- Quantity: 150,000 a year.
- It is the bladed half of a vacuum's fan wheel; a flat shroud ring with a 50 mm eye is welded on to its blades.
- Datum: the face that carries the blades, on the shaft's axis; the blades point down, the motor is above.
- Hub: a stainless insert, 13 mm across, from +5 to −8, with a hexagon 16 mm across flats from +1 to −3.
- Shroud: inner face at −16, with pockets 0.8 mm deep for the blades' ends.
- Room: the motor's housing above comes down to +6.5, and its screws' heads to +4.4 between 28 and 36 mm radius; the casing's wall comes to 70 mm radius.
- Duty: sealed suction of at least 14 kPa at 26,000 rpm, clockwise seen from the motor.
- Damp, dusty air.
- The welded wheel is balanced by milling material away, at an outside shop.

Suction at shut-off is about ½ × 1.2 × u² × (1 − (25/r)²). At 65 mm radius the tip runs at 177 m/s and this gives 16 kPa; at 60 mm it gives 13, too little. The wheel still clears the casing by 5 mm.

Speed then settles the material. Rim stress, density × u², is 28 MPa in PP, which is its yield, and 43 MPa in nylon with 30% glass, which bears it. The wheel is injection-moulded over the hub through three gates round it, so that it fills evenly.

Nine blades, 2.2 mm thick and swept back from the turn, stand on a 2.5 mm disc. They are 16.8 mm high, so their ends enter the shroud's pockets for the weld.

A 21.5 mm boss encloses the hexagon and leaves the hub's ends bare for clamping. Near the edge a raised rim, 1.5 mm high, can be milled for balance without thinning the disc.

The model, in CadQuery:

```python
"""Impeller."""

import math
import cadquery as cq

WALL = 2.5
FAN_R = 65
VANES = 9
VANE_H = 16
HUB_D, HUB_HEX, HUB_TOP, HUB_LOW, BOSS_D, BOSS_TOP = 13, 16, 5, -8, 21.5, 4


def vanes(body):
    vane = (
        cq.Workplane("XY")
        .moveTo(24, 0)
        .threePointArc((38, 22), (36, 52))  # swept back from a clockwise turn
        .offset2D(1.1)
        .extrude(-VANE_H - 0.8, taper=0.7)
    )
    for k in range(VANES):
        body = body.union(vane.rotate((0, 0, 0), (0, 0, 1), k * 360 / VANES))
    return body


def make_hub():
    """The hub's outer form, cut out of the plastic that is moulded round it; its bore for the shaft, with the driving flat, isn't drawn."""
    grip = (
        cq.Workplane("XY", origin=(0, 0, -3))
        .polygon(6, HUB_HEX / math.cos(math.radians(30)))
        .extrude(4)
    )
    return (
        cq.Workplane("XY", origin=(0, 0, HUB_LOW))
        .circle(HUB_D / 2)
        .extrude(HUB_TOP - HUB_LOW)
        .union(grip)
    )


def balancing_rim(z0, z1):
    """Feature: the welded wheel is balanced on its armature to G6.3 by milling this rim and a second one on the shroud"""
    return (
        cq.Workplane("XZ")
        .polyline([(FAN_R - 4.2, z0), (FAN_R - 1.8, z0), (FAN_R - 2, z1), (FAN_R - 4, z1)])
        .close()
        .revolve(360, (0, 0, 0), (0, 1, 0))
    )


impeller = cq.Workplane("XY").circle(FAN_R).extrude(WALL)
impeller = impeller.union(
    cq.Workplane("XY", origin=(0, 0, WALL)).circle(BOSS_D / 2).extrude(BOSS_TOP - WALL, taper=1)
)
impeller = impeller.union(cq.Workplane("XY").circle(BOSS_D / 2).extrude(-5.5, taper=1))
impeller = impeller.union(balancing_rim(WALL, BOSS_TOP))
impeller = vanes(impeller)
impeller = impeller.cut(make_hub())

result = impeller
```
